- Two identical gears in a row carry the drive down a toy robot's leg to its wheels.
- All gears have module 0.5 and a 20° pressure angle, without profile shift.
- The upper copy meshes with a 20-tooth gear at 13 mm and with the lower copy at 16 mm. The lower one also meshes with a 40-tooth gear at 18 mm.
- Each turns on a fixed 2 mm steel pin between two bosses 5.9 apart. From the front boss, the neighbours' teeth lie 0.2 to 2.7 away.
- Speed about 94 rpm. A clutch upstream slips at 40 mN m or less on a gear of 8 mm pitch radius, so the motor puts 5 N at most on the teeth. The same gear also turns the toy's pedestal, so a wheel twisted by hand while the pedestal is held loads the teeth past the clutch.
- Greased once, never serviced. 400,000 a year.

The centre distances settle the teeth: 0.5 × (20 + 32) / 2 = 13, so 32 teeth, and the other two distances agree. Acetal runs on a steel pin without a bush, and moulding suits 400,000 gears.

The teeth are 2.5 wide, like their neighbours. At 5 N, with a form factor of about 0.36, the root stress is 5 / (2.5 × 0.5 × 0.36) = 11 MPa, which acetal carries easily. It yields at about 60 MPa, so at 60 × 2.5 × 0.5 × 0.36 = 27 N. On the 40-tooth gear's 10 mm pitch radius that is 270 mN m at a wheel twisted against a held pedestal. The mitre teeth that turn the pedestal, of module 0.6 and 2.2 wide, give way sooner. 27 N here makes 27 × 8 = 216 mN m at the gear behind the clutch. The clutch takes 40 of that at most, which leaves 176 / 4.8 = 37 N on the mitre teeth, and they yield at 60 × 2.2 × 0.6 × 0.33 = 26 N at most. So a twist short of 270 mN m can already strip the drive, inside the closed toy, and stronger teeth on this gear wouldn't prevent it.

A hub 3 long fills the rest of the space between the bosses and leaves 0.4 of end play in all. It holds the teeth in line with their neighbours. It also lengthens the 2.1 bore to 5.5, so the gear tilts less on its pin.

One face is sunk by 1 between hub and rim. The gate sits in there, clear of the face that runs on the boss.

CAD program (FreeCAD, mm):

```python
"""Leg idler. z points to the front boss, which lies at z = 2.7; the teeth start at z = 0, and the hub reaches back from there."""

import math
import FreeCAD as App
import Part
from FreeCAD import Vector

PIN_DRAFT = 0.6
LEAD_IN = 0.3
MODULE = 0.5
PRESSURE_ANGLE = 20
BACKLASH = 0.1
IDLER_TEETH = 32
GEAR_W, HUB_D, END_PLAY = 2.5, 4, 0.2
WEB_DEPTH = 1
RUN_D = 2.1
DRIVE_Y = -3.2

IDLER_HUB = -DRIVE_Y - END_PLAY


def lean(length, draft):
    return abs(length) * math.tan(math.radians(draft))


def bore(d, z0, z1):
    """A bore along z with a lead-in at z0 and at z1."""
    r = d / 2
    return [
        Part.makeCylinder(r, z1 - z0, Vector(0, 0, z0)),
        Part.makeCone(r + LEAD_IN / 2, r, LEAD_IN, Vector(0, 0, z0)),
        Part.makeCone(r, r + LEAD_IN / 2, LEAD_IN, Vector(0, 0, z1 - LEAD_IN)),
    ]


def flank(teeth, module):
    """Radius and half angle of an involute tooth at its root, its base, midway and its tip."""
    pressure, pitch = math.radians(PRESSURE_ANGLE), module * teeth / 2
    base, root, tip = pitch * math.cos(pressure), pitch - 1.25 * module, pitch + module
    thickness = module * math.pi / 2 - BACKLASH / 2

    def involute(angle):
        return math.tan(angle) - angle

    def half(r):
        return math.degrees(thickness / (2 * pitch) + involute(pressure) - involute(math.acos(min(base / r, 1))))

    return [(r, half(r)) for r in (root, base, (base + tip) / 2, tip)]


def toothed(teeth, side_points, z):
    """A wheel's outline from the points of one flank."""
    def at(r, degrees):
        angle = math.radians(degrees)
        return Vector(r * math.cos(angle), r * math.sin(angle), z)

    edges = []
    root_r, root_half = side_points[0]
    for k in range(teeth):
        middle = 360 * k / teeth
        rising = [at(r, middle - half) for r, half in side_points]
        falling = [at(r, middle + half) for r, half in reversed(side_points)]
        following = at(root_r, 360 * (k + 1) / teeth - root_half)
        edges += [
            Part.LineSegment(rising[0], rising[1]).toShape(),
            Part.Arc(*rising[1:]).toShape(),
            Part.LineSegment(rising[-1], falling[0]).toShape(),
            Part.Arc(*falling[:3]).toShape(),
            Part.LineSegment(falling[2], falling[3]).toShape(),
            Part.LineSegment(falling[3], following).toShape(),
        ]
    return Part.Face(Part.Wire(edges))


def spur(teeth, z0, z1):
    return toothed(teeth, flank(teeth, MODULE), z0).extrude(Vector(0, 0, z1 - z0))


def hub(z0, z1, d=HUB_D):
    """A sleeve from z0, d across at z1."""
    return Part.makeCone(d / 2 + lean(z1 - z0, PIN_DRAFT), d / 2, abs(z1 - z0), Vector(0, 0, z0), Vector(0, 0, z1 - z0))


def web(teeth, inner_r, z):
    """Thins a wheel between hub and rim, from its face at z."""
    r, floor = MODULE * teeth / 2 - 2.2, Vector(0, 0, z - WEB_DEPTH)
    outer = Part.makeCone(r - 0.1, r, WEB_DEPTH, floor)
    inner = Part.makeCone(inner_r + 0.1, inner_r, WEB_DEPTH, floor)
    return outer.cut(inner)


teeth = IDLER_TEETH
bore_d = RUN_D
hub_l = IDLER_HUB

gear = spur(teeth, 0, GEAR_W)
gear = gear.fuse(hub(0, -hub_l, HUB_D + 0.4)).removeSplitter()
gear = gear.cut(web(teeth, 2.6, GEAR_W))
for tool in bore(bore_d, -hub_l, GEAR_W):
    gear = gear.cut(tool)

result = gear.removeSplitter()
Part.show(result)
```
